Design the fixed axle of a small roller in a wheelchair's omni wheel. Measured from the roller's middle, two 608 bearings (bore 8, width 7) have their outer faces at 27 mm each way, and beyond them the axle rests on two metal ears that reach from 32.2 to 38.1 mm; each ear's flat face looks away from the wheel's centre, lies 2 mm below the axle's axis and has an M3 thread at 35 mm, reached from outside. The roller is 63 mm long and may carry the wheel's whole 410 N anywhere along its length, with shocks of about three times that, in rain and grit, and 20,000 axles are needed a year.

The axle must be round for the bearings and flat for the ears. It is a ground bar of quenched and tempered 42CrMo4, turned to length, milled at the ends and zinc plated.

The 8.007 mm diameter is a light press in the bearings' inner rings. From 31.5 mm outward, flats on both sides leave a tongue 4 mm thick. Its lower face lies on the ear, 2 mm below the axis as required, and its upper face gives the screw head a flat seat. The 3.2 mm holes clear the M3 screws, which also stop the axle turning.

The load is worst at the roller's end, 31.5 mm from its middle, where the nearer ear takes 410 × 66.5 / 70 = 390 N. The round part then has 390 × 11.5 = 4.5 N m, or 89 MPa. The tongue's root has about 70 MPa. Three-fold shocks stay below 270, and the steel yields at about 900. The length of 75.6 mm ends just inside the ears' outer edges.

CAD program (build123d, mm):

```python
"""Small axle."""

from collections import namedtuple
from build123d import *

Bore = namedtuple("Bore", "at along d depth kind blind", defaults=("drill", False))  # kind: drill, sink, ream or tap
SIDES = (-1, 1)  # the axle's two ends, or the two flats at each end
PITCH = {3: 0.5, 4: 0.7, 5: 0.8, 6: 1.0, 8: 1.25, 10: 1.5}  # ISO metric coarse
ORIGIN = (0, 0)
ROLLER_JOURNAL = 0.007
SMALL_HALF = 31.5
ROLLER_AXLE_D = 8
EAR_AT = 35
AXLE_FLAT = 2


def turned(profile, at=ORIGIN):
    """A round body from (diameter, z) pairs; it closes on the axis unless the profile ends where it began."""
    points = [(d / 2, 0, z) for d, z in profile]
    points = points[:-1] if profile[0] == profile[-1] else [(0, 0, profile[0][1])] * (profile[0][0] > 0) + points + [(0, 0, profile[-1][1])] * (profile[-1][0] > 0)
    return Solid.revolve(Face(Wire.make_polygon(points)), 360, Axis.Z).moved(Pos(*at))


def rod(d, start, along, length):
    return Solid.make_cylinder(d / 2, length, Plane(start, z_dir=along))


def drill(bores):
    """Cuts holes in the part that is being built; threads are plain, and a blind one is drilled three pitches deeper."""
    for b in bores:
        start = Vector(b.at) - Vector(b.along) * 0.01
        add(rod(b.d, start, b.along, b.depth + 0.01), mode=Mode.SUBTRACT)
        if b.kind == "sink":
            add(Solid.make_cone(b.d + 0.01, 0, b.d + 0.01, Plane(start, z_dir=b.along)), mode=Mode.SUBTRACT)
        if b.kind == "tap" and b.blind:
            add(rod(b.d - PITCH[b.d], start, b.along, b.depth + 3 * PITCH[b.d]), mode=Mode.SUBTRACT)


def both_ends(half):
    return [(d, -z) for d, z in half[::-1] if z] + half


SMALL_AXLE_HALF = 37.8
SMALL_AXLE = both_ends([(ROLLER_AXLE_D + ROLLER_JOURNAL, SMALL_AXLE_HALF - 0.4), (ROLLER_AXLE_D - 0.8, SMALL_AXLE_HALF)])
SMALL_AXLE_BORES = [Bore((AXLE_FLAT, 0, s * EAR_AT), (-1, 0, 0), 3.2, 2 * AXLE_FLAT) for s in SIDES]

with BuildPart() as axle:
    add(turned(SMALL_AXLE))
    with Locations(*[(sx * (AXLE_FLAT + 2), 0, sz * (SMALL_HALF + 5)) for sx in SIDES for sz in SIDES]):
        Box(4, 10, 10, mode=Mode.SUBTRACT)
    drill(SMALL_AXLE_BORES)

result = axle.part
```
